The brake fluid reservoir is a welded polypropylene tank with a sloping flat on one corner, and it needs a neck there for a screw cap. Heights are from that flat, which has a 24 mm hole in it.

The cap's shape is fixed: 34.2 mm bore, with an inner thread ridge of 3 mm pitch that comes in to 32.7 mm diameter. Tightened, its rim stands at 8.2 and its roof at 18.2. Under the roof lies a rubber gasket 1.5 mm thick, which wants about 0.3 mm of squeeze; its middle hangs down as a dish 24.4 mm across and 4 mm deep. One and a half turns should take the cap off. The plant fills the tank at 3 bar. Whatever joins neck and tank has to stay tight against DOT 4 for the car's life. We make 100,000 a year.

The neck is a separate PP moulding, so that it can be hot-plate welded to the tank of the same material. Its foot is a flat ring from 28 to 36 mm diameter. At 3 bar about 185 N lifts it, under 0.5 MPa on that ring.

The top is at 17, which leaves the gasket 1.2 mm under the cap's roof, squeezed by 0.3. The 27.4 mm bore clears the gasket's dish by 1.5 mm all round. The wall is 2 to 2.3 mm, with a slight taper in the bore for the core.

Outside, the neck is 32 mm across with one and a half turns of thread ridge at 3 mm pitch, out to 33.8 mm. The mould opens sideways, so the thread releases without unscrewing. The ridges overlap by only 0.55 mm a side. That is shallow, and the cap's hold should be tested.

The part in FreeCAD (millimetres):

```python
"""Filler neck."""

import FreeCAD as App
import Part
from FreeCAD import Vector

FILLER_R = 16
FILLER_BORE_R = 13.7
FILLER_H = 17
CAP_H = 12
CAP_SEAL_T = 1.5
CAP_PITCH = 3
CAP_THREAD_Z = 1.5
CAP_Z = FILLER_H + CAP_SEAL_T - 0.3 + 2 - CAP_H  # screwed down on its seal


def thread_ridge(root, crest, z, turns):
    """The ridge of the neck's moulded thread, which starts at z."""
    foot = 0.3 + abs(crest - root) / 2
    helix = Part.makeHelix(CAP_PITCH, turns * CAP_PITCH, root)
    helix.translate(Vector(0, 0, z))
    profile = Part.makePolygon([
        Vector(root, 0, z - foot),
        Vector(crest, 0, z - 0.3),
        Vector(crest, 0, z + 0.3),
        Vector(root, 0, z + foot),
        Vector(root, 0, z - foot),
    ])
    return Part.Wire(helix.Edges).makePipeShell([profile], True, True)


def circles(shape, radius, z):
    """The circular edges of the given radius at height z."""
    return [
        e for e in shape.Edges
        if isinstance(e.Curve, Part.Circle)
        and abs(e.Curve.Radius - radius) < 1e-4
        and abs(e.Curve.Center.z - z) < 1e-4
    ]


profile = Part.makePolygon([
    Vector(FILLER_BORE_R + 0.3, 0, 0),
    Vector(FILLER_R + 2, 0, 0),
    Vector(FILLER_R + 2, 0, 1.6),
    Vector(FILLER_R, 0, 3.5),
    Vector(FILLER_R, 0, FILLER_H),
    Vector(FILLER_BORE_R, 0, FILLER_H),
    Vector(FILLER_BORE_R + 0.3, 0, 0),
])
neck = Part.Face(profile).revolve(Vector(0, 0, 0), Vector(0, 0, 1), 360)
neck = neck.makeFillet(2, circles(neck, FILLER_R, 3.5))
neck = neck.makeFillet(0.6, circles(neck, FILLER_R, FILLER_H))
neck = neck.fuse(thread_ridge(FILLER_R - 0.2, FILLER_R + 0.9, CAP_Z + CAP_THREAD_Z + 0.95, 1.5))

result = neck
Part.show(result)
```
